- Closes one end of a steel battery case; a case has two, so 200 a year. z from the top of the case's floor, x from its middle.
- The side walls are 184 mm apart outside and 258 high. The lid's top is at z 262.
- At the front end, four M6 screws at x ±45, z 50 and 160, push a plate against the cells. They are driven from outside and locked with nuts. The stack pushes back with about 2 kN, an estimate.
- Also at the front: a bow handle outside, with M6 threads at x 0, z 70 and 190. Nothing may stand proud inside.
- Either end must offer a hold for a gloved hand or a hook above the lid. The battery weighs 54 kg, and one end may take it all.

One drawing serves both ends. The rear one simply leaves its holes empty, which costs less than keeping two parts apart.

It is a 6 mm S235 plate, laser cut and welded to floor and walls. The thickness comes from the screws: 6 mm gives M6 its full thread without a welded nut. Each screw presses with 0.5 kN, 47 mm from the wall; over a strip 110 mm high, less the screw's hole, that bends the plate to about 38 MPa.

The plate rises 56 mm above the lid and has a slot there, 110 × 34 mm with round corners, for four gloved fingers or a hook. The bar over it is 16 mm high. With the whole 530 N in its middle it sees 57 MPa, even taken as loose at its ends.

The handle's two holes are countersunk from inside, so the screw heads lie flush and the pressing plate can be drawn right back.

The model, in CadQuery:

```python
"""Battery end. Bears the push of the cells; the slot above the lid takes a hand or a hook. One plate serves both ends, and the front one takes the handle and the pressure screws."""

import cadquery as cq

SIDES = (1, -1)
CLEARANCE = {3: 3.4, 4: 4.5, 5: 5.5, 6: 6.6, 8: 9, 10: 11, 12: 13.5}
SHEET = 2
CELL_T = 54
CELLS = 8
PAD_T = 3
PAD_FITTED = 2
LINER_T = 2
CELL_PITCH = CELL_T + PAD_FITTED
CASE_W = 184
CASE_H = 260
CASE_END = 6
GRIP_H = 56
STACK_L = CELLS * CELL_PITCH + PAD_FITTED
PRESS_TRAVEL = (CELLS + 1) * (PAD_T - PAD_FITTED) + 5  # with the pressure plate drawn back, the free stack has 5 to spare
PRESS_T = 6
PRESS_X = 45
PRESS_ZS = (50, 160)
CASE_INSIDE = PRESS_TRAVEL + PRESS_T + STACK_L + 2 * LINER_T
CASE_L = CASE_INSIDE + 2 * CASE_END
HANDLE_W = 120
HANDLE_Z = 130

HANDLE_SEATS = [(HANDLE_Z + s * HANDLE_W / 2, 0) for s in SIDES]  # (z, x)
PRESS_SEATS = [(s * PRESS_X, z) for s in SIDES for z in PRESS_ZS]


def countersink(part, places, m):
    """For ISO 10642 heads."""
    return part.pushPoints(places).cskHole(CLEARANCE[m], 2 * 1.12 * m, 90)


top = CASE_H + SHEET
inside = (0, -CASE_INSIDE / 2, 0)
outside = (0, -CASE_L / 2, 0)

slot_bottom, slot_top = top + 6, top + GRIP_H - 16
slot = (
    cq.Workplane("XZ", origin=inside)
    .center(0, (slot_bottom + slot_top) / 2)
    .rect(110, slot_top - slot_bottom)
    .extrude(CASE_END)
    .edges("|Y")
    .fillet(15)
)

part = (
    cq.Workplane("XZ", origin=inside)
    .polyline([
        (CASE_W / 2, 0),
        (CASE_W / 2, top),
        (70, top + GRIP_H),
        (-70, top + GRIP_H),
        (-CASE_W / 2, top),
        (-CASE_W / 2, 0),
    ])
    .close()
    .extrude(CASE_END)
    .cut(slot)
)
part = countersink(part.copyWorkplane(cq.Workplane("ZX", origin=inside)), HANDLE_SEATS, 6)
part = part.copyWorkplane(cq.Workplane("XZ", origin=outside)).pushPoints(PRESS_SEATS).hole(6)

result = part
```
